A loudspeaker in a robot's weatherproof box sounds out through a narrow slot. It needs a part that carries it behind the slot and keeps the sound of its front and back apart.

- The datum is the middle of the slot, which is 126 mm wide and 10 mm high.
- Four M4 studs stand 14.8 mm in from the wall, at 31 mm to each side and 31 mm up and down.
- A foam seal, squeezed to 2 mm, lies between wall and part.
- The speaker weighs 0.21 kg. Its flange is 78 mm square and 2 mm thick, on the same studs, with a cone opening 66 mm across. Lock nuts are 5 mm high.
- The wall is flat and free for 100 mm to each side and 50 mm up and down, but for a 3 mm drain hole 32.5 mm straight below the datum. It drains the room before the cone and has to stay open.
- Damp air; 100 a year.

The speaker's flange is only 78 mm wide, but the slot is 126 mm. Alone, the speaker would leave both ends of the slot open to the box, and the sound from its back would cancel that from its front. A plate 146 mm wide covers the slot with 10 mm to spare at each end.

Beyond the flange each end stands free for 34 mm and still has to press on the foam, so the plate is 3 mm thick rather than thin sheet. With seal, flange and nut the stack is 12 mm, which fits the 14.8 mm studs.

The height of 84 mm leaves 3 mm above and below the flange. A 68 mm hole clears the cone and reaches 34 mm down, just to the lower edge of the drain hole, so it can't be made smaller; four 4.5 mm holes fit the studs. It is a flat laser-cut blank of 5052, which stands damp air without paint.

The model, in FreeCAD:

```python
"""Baffle."""

import FreeCAD as App
import Part
from FreeCAD import Vector

SPEAKER_HOLES = [(x, y) for x in (-31, 31) for y in (-31, 31)]
BAFFLE = (146, 84, 3)
CONE_D = 68
CLEAR = {3: 3.4, 4: 4.5, 5: 5.5, 6: 6.6, 8: 9, 10: 11}


def baffle_plate(thickness):
    length, width = BAFFLE[:2]
    plate = Part.makeBox(length, width, thickness, Vector(-length / 2, -width / 2, 0))
    corners = [e for e in plate.Edges if e.BoundBox.ZLength > thickness / 2]
    plate = plate.makeFillet(6, corners)
    cone = Part.makeCylinder(CONE_D / 2, thickness)
    holes = [Part.makeCylinder(CLEAR[4] / 2, thickness, Vector(x, y, 0)) for x, y in SPEAKER_HOLES]
    return plate.cut([cone] + holes)


def make_baffle():
    """Covers the slot from inside: the cone's front works into the slot alone, its back into the shut box"""
    return baffle_plate(BAFFLE[2])


result = make_baffle()
Part.show(result)
```
